- Keeps a square crossbar from rolling forward when the vehicle hits a bump; two per machine, ten a year.
- Crossbar: stainless tube, 50 mm square, with corners of 5 mm radius. It lies on timber battens 35 mm wide.
- Datum: the bar's rear face, at the height of the batten's top.
- One countersunk wood screw, 5 × 45 mm, goes into the batten 25 mm behind the datum.
- An instrument arm ahead of the bar tips it with 80 N m at 3 g. Held 75 mm behind the bar's front edge, that is 1.1 kN if one lug takes it all.
- Clamps beside it are put on and taken off by hand; nothing may stand in their way.
- Rain and mud.

The lug is welded to a stainless tube and stays unpainted, so it is 304 too, laser-cut from 8 mm plate. The thickness comes from the tube's corner: the flat of its rear face starts 5 mm up, and a 5 mm plate would meet only the rounding.

It is 35 mm wide, like the batten, and 42 mm long, which leaves 17 mm behind the screw. With 1.1 kN at the screw, the plate beside the weld bends at 1100 × 25 / 373 = 74 MPa. The screw keeps 37 mm in the wood; its hold is to be tested at that load.

The hole is countersunk so that the head lies flush and nothing stands up beside the clamps. The two rear corners are rounded at 8 mm, and the piece is tumbled before welding.

The part in CadQuery (millimetres):

```python
"""Toolbar lug."""

import cadquery as cq

WOOD_SCREW_D = 5
BATTEN_W = 35
BAR_LUG_L, BAR_LUG_T, BAR_SCREW_AT = 42, 8, 25  # behind the toolbar, screwed to the battens
CLEARANCE = {3: 3.4, 4: 4.5, 5: 5.5, 6: 6.6, 8: 9, 10: 11, 12: 13.5, 20: 22}


def make_toolbar_lug():
    """Holds the toolbar's back down against the instrument arm's overhang; the origin is under its screw"""
    rear = BAR_SCREW_AT - BAR_LUG_L
    return (
        cq.Workplane("XY", origin=(rear, 0, 0))
        .box(BAR_LUG_L, BATTEN_W, BAR_LUG_T, centered=(False, True, False))
        .edges("|Z and <X")
        .fillet(8)
        .faces(">Z")
        .workplane(origin=(0, 0, BAR_LUG_T))
        .cskHole(CLEARANCE[WOOD_SCREW_D], 2 * WOOD_SCREW_D, 90)
    )


result = make_toolbar_lug()
```
